The pump of our spraying drone draws from the bottom of the tank. We need the cap that closes the outlet there, holds its filter and takes the hose.

Datum is the lower end of the tank's threaded stub. The thread is right-hand, 42 mm outside, 3 mm pitch, two turns, starting 2 mm above the datum. The end itself is a flat ring from 24 to 39.6 mm diameter. A flange on the stub begins 11 mm above the datum, so stop short of it. The filter is a gauze disc, 29 mm across and 0.5 mm thick. A silicone ring, 2 mm thick, 25 mm inside and 42.8 mm outside, is to seal between cap and stub.

The hose is 8 mm inside, fixed with a clip, and leaves straight down; the ground is 105 mm away. Keep the passage over 4 mm. Wet gloved hands take it off every day to rinse the gauze. 2,000 a year.

Thread, filter seat and hose tail can be one moulding, which saves a joint that could leak. PP resists the chemicals and gives enough for the inner thread to be stripped off its core: the ridges stand only 0.84 to 0.95 mm high, more toward the mouth as the bore's draft widens it, and their crests, at 20.35 mm radius, stretch by 4.7% at most.

The gauze lies in a recess 29.6 mm wide and 0.5 mm deep. The silicone ring laps over its edge and seals on the solid ledge outside it. The ring is 0.6 mm larger than the cap's bore, so it stays in when the cap is off. Below the gauze a shallow funnel leads to the hose tail.

The tail has two sharp-backed barbs of 9.5 mm for the 8 mm hose, then a plain land, 7 mm long, for the clip. Its bore narrows from 5 to about 4.7 mm. It ends some 82 mm above the ground. Twelve ribs round the skirt give wet gloves a grip.

CAD program (CadQuery, mm):

```python
"""Outlet cap, the way up it is fitted. z = 0 is the floor of the recess that carries the filter, 2.2 mm below the stub's end, and a funnel leads from under it to the barbs. SPIGOT_Z, SPIGOT_THREAD_Z and OUTLET_Z are heights above the ground."""

import math
import cadquery as cq

DRAFT = 1
CORE_DRAFT = 0.6
LEAD_IN = 0.5
SPIGOT_Z = 105
SPIGOT_BORE = 24
SPIGOT_D, SPIGOT_PITCH, SPIGOT_THREAD_Z = 42, 3, SPIGOT_Z + 2
THREAD_TURNS, THREAD_FLANK, THREAD_H, THREAD_LAND, THREAD_CROWN, THREAD_OVERLAP, THREAD_PLAY, THREAD_SLACK = 2, 25, 1.2, 0.8, 0.1, 0.65, 0.1, 0.1
PAD_T = 2
PAD_SQUEEZE = 0.3
OUTLET_T, OUTLET_H, OUTLET_RIBS, OUTLET_RIB = 2.2, 12.8, 12, 1.6
BARB_D, BARB_BEAD, BARB_STEP, BARB_LAND, BARB_BORE = 7.8, 9.5, 4.5, 7, 5  # for 8 mm hose: two sharp-backed barbs, and a land for its clamp
BARB_L = 2 * BARB_STEP + BARB_LAND
MESH_SEAT = 29.6
MESH_T = 0.5


def tan(degrees):
    return math.tan(math.radians(degrees))


def thread_ridge(crest, pitch, inward=False):
    """A right-hand ridge from z = 0 up, in single turns, on a neck or inside a cap; its foot reaches into what carries it."""
    def flank(depth, side):
        return crest / 2 + (depth if inward else -depth), side * (THREAD_LAND / 2 + depth * tan(THREAD_FLANK))

    high = THREAD_H + THREAD_PLAY
    turn = (
        cq.Workplane("XZ")
        .polyline([flank(THREAD_CROWN, -1), flank(high, -1), flank(high, 1), flank(THREAD_CROWN, 1)])
        .threePointArc((crest / 2, 0), flank(THREAD_CROWN, -1))
        .close()
        .sweep(cq.Wire.makeHelix(pitch, pitch, crest / 2), isFrenet=True)
    )
    return cq.Workplane().newObject([turn.val().translate(cq.Vector(0, 0, k * pitch)) for k in range(THREAD_TURNS)])


OUTLET_BORE, OUTLET_Z = SPIGOT_D + 2 * THREAD_PLAY, SPIGOT_Z - PAD_T + PAD_SQUEEZE - MESH_T
RIDGE_STEP = THREAD_LAND + THREAD_OVERLAP * tan(THREAD_FLANK) + THREAD_SLACK  # from a neck's ridge to the cap's, which bears on it

outside, funnel = OUTLET_BORE / 2 + OUTLET_T, OUTLET_T
neck, tip = -funnel - OUTLET_T, -funnel - OUTLET_T - BARB_L
barbs = [(d / 2, tip + k * BARB_STEP) for k in (1, 2) for d in (BARB_BEAD, BARB_D)]
cap = (
    cq.Workplane("XZ")
    .polyline([
        (BARB_BORE / 2 - BARB_L * tan(CORE_DRAFT), tip), (BARB_D / 2 - LEAD_IN / 2, tip), *barbs, (BARB_D / 2, neck),
        (SPIGOT_BORE / 2, -OUTLET_T), (outside, -OUTLET_T), (outside + OUTLET_H * tan(DRAFT), OUTLET_H),
        (OUTLET_BORE / 2 + OUTLET_H * tan(DRAFT), OUTLET_H), (OUTLET_BORE / 2, MESH_T), (MESH_SEAT / 2 + MESH_T / 2, MESH_T), (MESH_SEAT / 2, 0),
        (SPIGOT_BORE / 2, 0), (BARB_BORE / 2, -funnel),
    ])
    .close()
    .revolve(360, (0, 0, 0), (0, 1, 0))
)

rib = cq.Solid.makeCone(OUTLET_RIB - OUTLET_H * tan(2 * DRAFT), OUTLET_RIB, OUTLET_H)
ribs = cq.Workplane("XY").polarArray(outside + LEAD_IN, 0, 360, OUTLET_RIBS).eachpoint(lambda loc: rib.moved(loc))
cap = cap.union(ribs)

ridge = thread_ridge(SPIGOT_D - 2 * THREAD_OVERLAP, SPIGOT_PITCH, inward=True)
cap = cap.union(ridge.translate((0, 0, SPIGOT_THREAD_Z + RIDGE_STEP - OUTLET_Z)))

result = cap
```
